- A gas piston presses a roller on a cam to stop a rotor upright. This lever joins piston and roller.
- Datum: the pivot's axis and the bracket face from which the pivot stands.
- Pivot: steel journal of 7.94 mm, 10.56 mm long between bracket and head.
- Roller: on an M5 screw 38 mm from the pivot. Its spacer seats on the lever 10.46 mm from the bracket; the roller's middle is 21 mm further out.
- Piston: a 4 mm cross pin that moves in a straight line, 67.4 mm from the pivot, 11.7 mm to each side of mid-stroke. Its fork is 6.4 mm wide, centred 7.46 mm from the bracket, and its throat lies 9 mm from the pin.
- Load: up to 83 N at the pin, so 83 × 67.4 / 37.4 = 150 N at the roller.
- Swing: 19.7° in all, once a cycle, in dry room air.
- Yearly need: 150.

The pin runs straight while the lever swings, so its distance from the pivot changes from 67.4 to 68.4 mm. A slot 4.1 mm wide and 6.1 mm long lets it travel, with 0.5 mm to spare at each end.

Tin bronze runs directly on the steel pivot and pin, so no bushes are needed. The lever is milled from flat bar, with bore, thread and slot cut in one set-up to keep them parallel.

The arm is 6 mm thick for the 6.4 mm fork. It is 14 mm deep, which clears the fork's throat at full tilt. At the roller's thread the bending stress is 83 × 30 / 187 mm³ = 13 MPa.

The roller hangs 24 mm from the arm's mid-plane and twists it with 150 × 24 = 3,600 N·mm. The hub is therefore longer than the arm is thick: 10.36 mm, which fills the pivot's length but for 0.2 mm of end play.

CAD program (build123d, mm):

```python
"""Follower lever."""

from functools import cache
from math import asin, cos, degrees, radians
from build123d import *

GA11 = 3.04
MOTOR_TAIL = 66
CAM_FLAT = 32
ROLLER_R, ROLLER_LIFT, LEVER_ARM, LEVER_Z, LEVER_T = 8, 13, 38, 52.5, 6
LEVER_SWING = degrees(asin(ROLLER_LIFT / 2 / LEVER_ARM))
PIVOT_AT = (LEVER_ARM * cos(radians(LEVER_SWING)), CAM_FLAT + ROLLER_R + ROLLER_LIFT / 2)
PISTON_X = -30
PIVOT_D = 8
LEVER_W = 14
Z = Vector(0, 0, 1)
ON_FLOOR = (Align.CENTER, Align.CENTER, Align.MIN)


def facing(at, way, across=None):
    return Plane(Vector(at), x_dir=across, z_dir=way).location


def boss(places, way, d, length, mode=Mode.ADD):
    with Locations(*[facing(p, way) for p in places]):
        Cylinder(d / 2, length, align=ON_FLOOR, mode=mode)


def drill(places, way, d, depth):
    boss(places, way, d, depth, Mode.SUBTRACT)


CLEVIS_REACH = PIVOT_AT[0] - PISTON_X


@cache
def make_follower_lever():
    """The origin is its pivot; it reaches along -x. z = 0 is the face on which the roller's spacer seats, 10.46 mm from the bracket, and z points toward the bracket."""
    with BuildPart() as part:
        with BuildSketch():
            with Locations((-(CLEVIS_REACH + 1) / 2, 0)):
                SlotCenterToCenter(CLEVIS_REACH + 1, LEVER_W)
            with Locations((-CLEVIS_REACH - 0.5, 0)):
                SlotCenterToCenter(2, 4.1, mode=Mode.SUBTRACT)
        extrude(amount=LEVER_T)
        boss([(0, 0, 0)], Z, LEVER_W, MOTOR_TAIL - GA11 - LEVER_Z - 0.1)
        drill([(0, 0, 0)], Z, PIVOT_D, MOTOR_TAIL - LEVER_Z)
        drill([(-LEVER_ARM, 0, 0)], Z, 5, LEVER_T)
    return part.part


result = make_follower_lever()
```
